In a gas valve with a hollow moving stem, a thin flexible wall at each end of the stem keeps the gas in and lets the stem move.

- Rim: lies on a ledge in a 22 mm recess. The clamping ring bears from 20 to 20.5 diameter; inside 20 it is free.
- Centre: a 6.5 mm nozzle passes through. The stem's shoulder and a ring on the other side, both 8 across, hold the inner edge, which must end up helium tight.
- Stroke 0.5, from 0.25 below level to 0.25 above.
- Gas on one side only, up to 10 bar if a regulator fails. Purging draws that side down to an estimated 0.25 bar absolute. On the dry side 1 mm is free.
- Silane or ammonia, high purity; no elastomers.
- Two per valve, four valves per cabinet: 2,400 a year.

A foil that moves half a millimetre at every cycle needs little bending and no rubbing. It is 0.08 mm nickel alloy C-22, which resists these gases. It is blanked and pressed, which suits the quantity, then electropolished.

Rim and centre stay flat, for clamp and weld. Between 8 and 20 diameter the foil rises in a shallow arch, 0.45 high, away from the gas. Pressure then puts the arch in tension instead of buckling it: with a crown radius of 9.7, 10 bar gives about 1 × 9.7 / 0.08 = 121 MPa at the top of the arch, 7 from the axis. At its inner foot, 4.15 from the axis, the smaller circle raises this to 121 × (7 + 4.15) / (2 × 4.15) = 163 MPa. The vacuum of a purge presses the other way with 0.75 bar, but gives only 0.075 × 9.7 / 0.08 = 9 MPa, where a clamped arch of this shape buckles near 290. The stroke only tilts the arch by some 2.4° each way. At full travel it still clears the 1 mm of room on the dry side.

The outside is 21.8, to drop into the recess. The 6.6 hole fits closely round the nozzle, so that one laser seam can fuse ring, foil and stem. Fatigue life must be shown by a cycle test.

The part in OpenSCAD (millimetres):

```openscad
// Stem diaphragm.

$fn = 180;

FOIL = 0.08;
ARCH_RISE = 0.45;
ARCH_BLEND = 0.5;
CHAMBER_D = 20;
LEDGE_D = 22;
HUB_D = 8;
NOZZLE_D = 6.5;

ARC_STEPS = 16;

function arc_point(centre, radius, angle) =
    centre + radius * [cos(angle), sin(angle)];

// One face of the foil, from the bore outwards, at height z above the lower face.
function face_line(outside, bore, hub, chamber, rise, z) =
    let (
        half = (chamber - hub) / 4,
        slope = 2 * atan(rise / half),
        crown = half / sin(slope) - ARCH_BLEND,
        crown_centre = [(hub + chamber) / 4, ARCH_BLEND - (ARCH_BLEND + crown) * cos(slope)]
    )
    [
        [bore / 2, z],
        for (i = [0 : ARC_STEPS])
            arc_point([hub / 2, ARCH_BLEND], ARCH_BLEND - z, -90 + slope * i / ARC_STEPS),
        // The blends already hold the end points of the crown.
        for (i = [1 : ARC_STEPS - 1])
            arc_point(crown_centre, crown + z, 90 + slope - 2 * slope * i / ARC_STEPS),
        for (i = [0 : ARC_STEPS])
            arc_point([chamber / 2, ARCH_BLEND], ARCH_BLEND - z, -90 - slope + slope * i / ARC_STEPS),
        [outside / 2, z]
    ];

// A foil with flat rim and centre. Between them it arches away from the gas,
// so that pressure only stretches it and the stroke only tilts it.
module diaphragm(outside, bore, hub, chamber, rise) {
    lower = face_line(outside, bore, hub, chamber, rise, 0);
    upper = face_line(outside, bore, hub, chamber, rise, FOIL);
    rotate_extrude()
        polygon(concat(lower, [for (i = [len(upper) - 1 : -1 : 0]) upper[i]]));
}

diaphragm(LEDGE_D - 0.2, NOZZLE_D + 0.1, HUB_D, CHAMBER_D, ARCH_RISE);
```
